Main stand of a binocular teaching microscope, 4,000 a year. Datum: the optical axis at desk level; x right, y back, z up, in mm.

- Focus block: 67 wide, z 54 to 156, rear face at y 126; six M4 screws at x ±28.5, z 82, 108 and 140. The focus shaft crosses at y 113, z 67.
- Head: flange 59 across, seated at z 281; below it a 45-degree dovetail, 44 across and 8 deep. It must turn all round and lift out.
- Nosepiece: 61 disc, 47.5 from (0, 0, 289) along an axis leaning 18 degrees, down and back; three M3 screws.
- Lamp housing on a front deck, z 42 at y -45, rising 6 degrees backward.
- LED, circuit board and leads enter from below.
- Rocker switch on the left at y 0, z 25; dimmer wheel, 36 across, on the right at y 30, z 23 to 33; M8 x 1 power socket at the back, x 0, z 22.
- Collars 58 across sit on the fixed sleeve round the focus shaft, behind the knobs, from x ±44.5 outward. Three screws in the focus block preload its guide; a key reaches them from the right at y 97, z 76, 102 and 132.
- Bottom plate 1.2 thick, held by the M3 screws of the four feet; arm cover 1.5 thick, on four M2 screws.
- Loads: 10 N of stage on the axis; about 50 N when carried in one hand.
- Stands on a 10-degree slope; wiped with ethanol.

Three seats have to keep their places on one optical axis, so I make the stand in one piece. At 4,000 a year an A380 die casting suits its hollow shape. One slide cores base and column from below, one cores the arm from above, and one forms the carrying window and hand recess behind. Most cast walls have 0.6 degrees of draft.

The three seats are milled after casting, because draft and casting scatter would tilt them. Screw holes are then drilled and tapped.

The head sits on a round wall inside the arm. Two undercut lugs hold one side of its dovetail, and an M4 screw from the right clamps the other. The head therefore goes in slightly sideways and can turn once the screw is eased.

The column is 81 mm wide, but the rear tower spreads to 182 mm at its foot. Rear feet at x ±78 give the sideways support that the slope calls for.

The part in CadQuery (millimetres):

```python
"""Frame."""

from math import cos, radians, sin, tan
import cadquery as cq

DRAFT = 0.6
HALF = 40.5
FOOT_H = 7
PLATE_T = 1.2
BASE_FRONT, DECK_Z, DECK_SLOPE, DECK_END = -45, 42, 6, 52
ARM_FRONT, ARM_UNDER, ARM_TOP = -35, 259, 284
THROAT_R = 28
PLUG_Y = 69
PLUG_D = 18
ARM_POCKET, ARM_FLOOR, ARM_COVER_Z = 81, ARM_UNDER + 4.5, ARM_TOP - 1.5
CHEEK_Y, SEAT_Y, SEAT_Z, BACK_Y = 88, 126, 77, 131  # column: front edges, seat of the focus block, back
TOWER_FRONT, TOWER_BACK, TOWER_HALF, TOWER_TOP = 135, 192, 91, 169
INSIDE = HALF - 4.5
FEET = [(s * x, y) for x, y in ((25.5, -15), (78, 148)) for s in (-1, 1)]
LAMP_SCREWS = [(0, -34), (0, 42)]
SWITCH_Z, JACK_Z = 25, 22
DIMMER = (26.5, 30)
FOCUS_Y = 113
FOCUS_Z = 67
COLLAR_X = 44.5
BLOCK_HALF = 33.5
BLOCK_Z = (54, 156)
BLOCK_SCREWS = [(s * 28.5, z) for z in (82, 108, 140) for s in (-1, 1)]
GUIDE_Y = 97
PRELOAD_Z = (76, 102, 132)
SHOULDER_Z, LEAN, PORT_L = 223, 18, 66
NOSE_FACE = -47.5
DISH_SCREWS = [(-20, -6.5), (20, -6.5), (0, 8.5)]
HEAD_SEAT = 281
HEAD_CLAMP = 277.5
DOVETAIL_D = 44
DOVETAIL_H = 7
FLANGE_D = 59
UP, DOWN, EAST, WEST, BACK, FRONT = (0, 0, 1), (0, 0, -1), (1, 0, 0), (-1, 0, 0), (0, 1, 0), (0, -1, 0)
LEVEL = cq.Location()
XZ, YZ = (cq.Location(cq.Plane.named(name)) for name in ("XZ", "YZ"))
LEFT, RIGHT = (cq.Location((0, FOCUS_Y, FOCUS_Z), (0, 1, 0), a) for a in (-90, 90))
NOSE = cq.Location((0, 0, SHOULDER_Z + PORT_L), (1, 0, 0), LEAN)


def polar(r, angle):
    return (r * cos(radians(angle)), r * sin(radians(angle)))


def slope(angle):
    return tan(radians(angle))


def deck(y):
    return DECK_Z + (y - BASE_FRONT) * slope(DECK_SLOPE)


def disc(d, z0, z1, at=(0, 0), draft=0, on=LEVEL):
    """A round boss or hole, d across at z0 and narrowing by the draft toward z1."""
    h = abs(z1 - z0)
    foot, way = cq.Vector(*at, z0), cq.Vector(*(UP if z1 > z0 else DOWN))
    if draft:
        solid = cq.Solid.makeCone(d / 2, d / 2 - h * slope(draft), h, foot, way)
    else:
        solid = cq.Solid.makeCylinder(d / 2, h, foot, way)
    return solid.moved(on)


def pad(sketch, z0, z1, draft=0, on=LEVEL):
    """A sketch extruded from z0 to z1, narrowing by the draft."""
    h = z1 - z0
    if draft and (h < 0 or on is not LEVEL):
        wire = sketch.outerWire()
        end = wire.offset2D(-abs(h) * slope(draft), "intersection")[0]
        solid = cq.Solid.makeLoft([wire, end.moved(cq.Location((0, 0, h)))])
    else:
        solid = cq.Solid.extrudeLinear(sketch, cq.Vector(0, 0, h), draft)
    return solid.moved(on * cq.Location((0, 0, z0)))


def outline(*corners):
    """A polygon; a third number rounds its corner."""
    points = [cq.Vector(c[0], c[1], 0) for c in corners]
    face = cq.Face.makeFromWires(cq.Wire.makePolygon(points, close=True))
    for x, y, r in (c for c in corners if len(c) == 3 and c[2]):
        at = cq.Vector(x, y, 0)
        corner = min(face.Vertices(), key=lambda v: (v.Center() - at).Length)
        face = face.fillet2D(r, [corner])
    return face


def both_sides(*corners):
    return [*corners, *[(-c[0], *c[1:]) for c in corners[::-1]]]


def slab(x0, x1, y0, y1, z0, z1, r=0, draft=0, on=LEVEL):
    return pad(outline((x0, y0, r), (x1, y0, r), (x1, y1, r), (x0, y1, r)), z0, z1, draft, on)


def bowed(half, front, rear, bow, r, rear_r=1.5):
    """A plan with straight sides and a bowed front."""
    wire = (
        cq.Workplane()
        .moveTo(half, front + bow)
        .lineTo(half, rear)
        .lineTo(-half, rear)
        .lineTo(-half, front + bow)
        .threePointArc((0, front), (half, front + bow))
        .close()
        .val()
    )
    face = cq.Face.makeFromWires(wire)
    face = face.fillet2D(r, [v for v in face.Vertices() if v.Center().y < front + bow + 1e-3])
    return face.fillet2D(rear_r, [v for v in face.Vertices() if v.Center().y > rear - 1e-3])


PITCH = {2: 0.4, 2.5: 0.45, 3: 0.5, 4: 0.7, 5: 0.8}


def holes(kind, d, depth, way, *places, pitch=0):
    """Tools for holes to drill or tap."""
    pitch = pitch or (PITCH[d] if kind == "tap" else 0)
    r, core, deep = d / 2, (d - pitch) / 2, depth + 3 * pitch
    section = dict.fromkeys([(0, -0.5), (r, -0.5), (r, depth), (core, depth), (core, deep), (0, deep + 0.6 * core)])
    tool = cq.Workplane("XZ").polyline(list(section)).close().revolve(360, (0, 0), (0, 1)).val()
    return [tool.moved(cq.Location(cq.Plane(at, normal=way))) for at in places]


def frame_under_core():
    """The slide that hollows base, column and tower from below."""
    side = outline((-50, 0), (134, 0), (134, 233), (95, ARM_TOP - 5, 15), (ARM_POCKET + 4, ARM_TOP - 5, 2), (ARM_POCKET + 2, 150), (DECK_END + 1.5, 150),
                   (DECK_END, deck(DECK_END) - 3), (-50, deck(-50) - 3))
    tower = cq.Solid.makeLoft([
        outline(*both_sides((TOWER_HALF - 2.4, TOWER_FRONT + 3.4, 2), (TOWER_HALF - 2.4, TOWER_BACK - 3.2, 2))).outerWire().moved(cq.Location((0, 0, FOOT_H))),
        outline(*both_sides((50.4, 168, 2), (50.4, TOWER_BACK - 5, 2))).outerWire().moved(cq.Location((0, 0, TOWER_TOP - 3.5))),
    ], True)
    core = (
        cq.Workplane(obj=pad(bowed(INSIDE, BASE_FRONT + 4, SEAT_Y, 17, 8), FOOT_H, ARM_TOP, DRAFT))
        .intersect(pad(side, -50, 50, on=YZ))
        .union(slab(-INSIDE, INSIDE, BACK_Y - 0.5, 176, FOOT_H, TOWER_TOP - 3.5, 1.5, DRAFT))
        .union(tower)
        .union(slab(-INSIDE, INSIDE, SEAT_Y - 3, BACK_Y + 3, FOOT_H, FOOT_H + PLATE_T, 0, DRAFT))  # rebate for the bottom plate
        .union(slab(-BLOCK_HALF - 1, BLOCK_HALF + 1, SEAT_Y - 9, SEAT_Y + 1.2, FOOT_H, SEAT_Z, 1.5, DRAFT))  # relief under the focus block's seat
        .union(slab(-10, 10, SEAT_Y - 3, BACK_Y + 3, FOOT_H, 30, 0, 2))  # way for the supply leads
        .union(slab(1.6 - HALF, -30, -12, 12, FOOT_H, SWITCH_Z + 8, 1, DRAFT))  # thin panel for the switch
        .union(disc(48, 35, 55, draft=2))  # lamp opening
    )
    for at in FEET[:2]:
        core = core.cut(disc(8.6, 62, FOOT_H + PLATE_T, at, DRAFT))
    for x, y in FEET[2:]:
        core = core.cut(slab(x - 4, x + 4, y - 4, y + 4, 62, FOOT_H + PLATE_T, 1.5, DRAFT))
    for x, y in LAMP_SCREWS:
        core = core.cut(disc(9, deck(y), deck(y) - 4, (x, y), 3))
    return core


ARM_SCREWS = [polar(38, -140), polar(38, -40), (-33.5, PLUG_Y), (33.5, PLUG_Y)]


def frame_top_core():
    """The slide that hollows arm and nose; a round wall carries the head and shuts the light path in."""
    light_path = cq.Solid.makeLoft([
        cq.Wire.makeCircle(27, cq.Vector(0, 0, 0), cq.Vector(0, 0, 1)).moved(NOSE * cq.Location((0, 0, NOSE_FACE + 4))),
        cq.Wire.makeCircle(30.2, cq.Vector(0, 0, 0), cq.Vector(0, 0, 1)).moved(cq.Location((0, 10, ARM_UNDER + 5))),
    ], True)
    round_wall = (
        cq.Workplane("XZ")
        .polyline([(26.2, 230), (FLANGE_D / 2 + 0.6, 230), (FLANGE_D / 2, ARM_COVER_Z), (26.8, ARM_COVER_Z)])
        .close()
        .revolve(360, (0, 0), (0, 1))
    )
    core = (
        cq.Workplane(obj=light_path)
        .intersect(pad(outline(*both_sides((27, -30), (27, 5), (26, 11), (35, 11), (35, 50))), ARM_TOP, 230, DRAFT))
        .union(pad(bowed(HALF - 3.5, ARM_FRONT + 3.5, ARM_POCKET, 5, 6, 4), ARM_TOP + 1, ARM_FLOOR, 2))
        .union(disc(PLUG_D, ARM_FLOOR, ARM_UNDER - 6, (0, PLUG_Y), 1))
        .cut(round_wall)
    )
    for angle, start, end, half in ((140, 18, 28.5, 3.5), (-140, 18, 55, 3.5), (0, 27.2, 55, 3.5), (-40, 27.2, 55, 3), (-90, 27.2, 55, 10)):  # two lugs and three ribs
        core = core.cut(slab(start, end, -half, half, 236, ARM_COVER_Z, 1, DRAFT, cq.Location((0, 0, 0), (0, 0, 1), angle)))
    for x, y in ARM_SCREWS[2:]:
        core = core.cut(slab(*sorted((x * 0.9, x * 1.3)), y - 3.5, y + 3.5, ARM_UNDER, ARM_COVER_Z, 2, 1))
    return core


def frame_window_core():
    return (
        cq.Workplane(obj=slab(-27.5, 27.5, TOWER_TOP + 1, 229, -215, -118, 7, DRAFT, XZ))
        .union(slab(-36.5, 36.5, TOWER_TOP + 1, 256, -215, 2 - BACK_Y, 3, DRAFT, XZ))  # hand recess
    )


def frame_blank():
    """What the two die halves form."""
    side = outline((TOWER_FRONT, 0), (TOWER_BACK, 0), (TOWER_BACK, TOWER_TOP), (165, TOWER_TOP), (TOWER_FRONT, 11.5, 5))
    tower = (
        cq.Workplane(obj=pad(side, 0, -95, DRAFT, YZ))
        .union(pad(side, 0, 95, DRAFT, YZ))
        .intersect(pad(outline(*both_sides((TOWER_HALF, 0), (TOWER_HALF, 11.5, 5), (52.5, TOWER_TOP + 2))), -200, -130, on=XZ))
    )
    corners = [e for e in tower.edges().vals()
               if abs(e.Center().x) > 50 and e.Center().z > 1 and (abs(e.tangentAt(0.5).y) < 0.9 or e.Center().z > 100)]
    tower = tower.newObject(corners).fillet(3)

    nose = (
        cq.Workplane(obj=disc(66.6, NOSE_FACE + 22, NOSE_FACE - 2, draft=6))
        .union(disc(66.6, NOSE_FACE + 22, NOSE_FACE + 32, draft=-6))
        .cut(pad(outline((0, NOSE_FACE - 0.7), (40, NOSE_FACE - 0.2), (40, -60), (-40, -60), (-40, NOSE_FACE - 0.2)), -40, 40, on=XZ))
    )
    nose = cq.Workplane(obj=nose.val().moved(NOSE)).cut(slab(-100, 100, -100, 100, ARM_UNDER + 3, 400))

    plan = (
        cq.Workplane(obj=pad(bowed(HALF, BASE_FRONT, 200, 20, 12), 0, 150))
        .union(pad(bowed(HALF, ARM_FRONT, 200, 6, 9), 150, 300))
    )

    side = outline((-50, 0), (175, 0), (175, TOWER_TOP), (146, TOWER_TOP), (138, 235, 50), (97, ARM_TOP, 40), (-50, ARM_TOP), (-50, ARM_UNDER),
                   (80, ARM_UNDER, THROAT_R), (108, 218, 60), (113, BLOCK_Z[1] + 3, 8), (CHEEK_Y, BLOCK_Z[1] + 3, 4), (CHEEK_Y, deck(CHEEK_Y), 35), (-50, deck(-50)))
    frame = (
        cq.Workplane(obj=pad(side, 0, -45, DRAFT, YZ))
        .union(pad(side, 0, 45, DRAFT, YZ))
        .intersect(plan)
    )
    walls = [f for f in frame.faces().vals() if abs(f.normalAt().z) < 1e-6 and (abs(f.Center().x) > 40 or f.Center().y < 0)]
    edges = [e for f in walls for e in f.Edges()]
    rim = [e for e in edges if sum(e.isSame(other) for other in edges) == 1 and e.Center().z > 1 and e.Center().y < 170]
    throat = [e for e in rim if e.Center().y < 114 and e.Center().z < ARM_UNDER + 2]
    upper = [e for e in rim if not any(e.isSame(t) for t in throat) and e.Center().z > TOWER_TOP + 1]
    frame = (
        frame.newObject(throat + upper)
        .fillet(2.4)
        .union(tower)
        .union(nose)
        .cut(slab(-200, 200, -200, 300, -10, FOOT_H))
    )
    for end in (LEFT, RIGHT):  # rings behind the collars
        frame = (
            frame.union(disc(52, HALF - 2.5, COLLAR_X - 0.3, draft=2, on=end))
            .cut(disc(46, COLLAR_X, HALF, draft=3, on=end))
        )
    return (
        frame
        .cut(slab(-6.9, 6.9, SWITCH_Z - 4.3, SWITCH_Z + 4.3, -HALF, 3 - HALF, 0, 1, YZ))  # rocker switch cut-out, 13.7 x 8.5
        .cut(slab(DIMMER[1] - 16.5, DIMMER[1] + 16.5, 21, 33.6, HALF, HALF - 6, 1, 2, YZ))  # dimmer wheel slot
    )


SOCKET_Z, SOCKET_D, SOCKET_NECK = HEAD_SEAT - DOVETAIL_H - 1.3, DOVETAIL_D + 2.6, 39.8
SEAT_HOLES = holes("tap", 4, 8.5, BACK, *[(x, SEAT_Y, z) for x, z in BLOCK_SCREWS])
FRAME_HOLES = (holes("tap", 3, 8, UP, *[(x, y, FOOT_H + PLATE_T) for x, y in FEET])
               + holes("drill", 3.4, 5, UP, *[(x, y, deck(y) - 4) for x, y in LAMP_SCREWS])
               + holes("drill", 17, 7, WEST, (HALF, FOCUS_Y, FOCUS_Z)) + holes("drill", 17, 7, EAST, (-HALF, FOCUS_Y, FOCUS_Z))
               + holes("drill", 16, 15, DOWN, (0, 0, 248))
               + holes("drill", 3.4, 6, (0, sin(radians(LEAN)), -cos(radians(LEAN))),
                       *[(NOSE * cq.Location((x, y, NOSE_FACE + 4))).toTuple()[0] for x, y in DISH_SCREWS])
               + holes("tap", 4, 16.5, WEST, (HALF, 0, HEAD_CLAMP))
               + holes("drill", 3, 7, WEST, *[(HALF, GUIDE_Y, z) for z in PRELOAD_Z])  # the key's way to the preload screws
               + holes("tap", 2, 5, DOWN, *[(x, y, ARM_COVER_Z) for x, y in ARM_SCREWS])
               + holes("tap", 8, 6, FRONT, (0, TOWER_BACK, JACK_Z), pitch=1))

frame = frame_blank()
for core in (frame_under_core(), frame_top_core(), frame_window_core()):
    frame = frame.cut(core)

result = (
    frame
    .cut(slab(0.5 - BLOCK_HALF, BLOCK_HALF - 0.5, SEAT_Z - 8.5, BLOCK_Z[1] + 9, -SEAT_Y, 3 - SEAT_Y, 8, on=XZ))
    .cut(disc(64, HEAD_SEAT, ARM_TOP, (1.5, 1)))
    .cut(disc(SOCKET_NECK, SOCKET_Z, HEAD_SEAT))
    .cut(disc(SOCKET_D, SOCKET_Z, HEAD_SEAT, draft=45))
    .cut(disc(64, NOSE_FACE, NOSE_FACE - 2, on=NOSE))
    .cut(cq.Workplane().newObject(SEAT_HOLES + FRAME_HOLES))
)
```
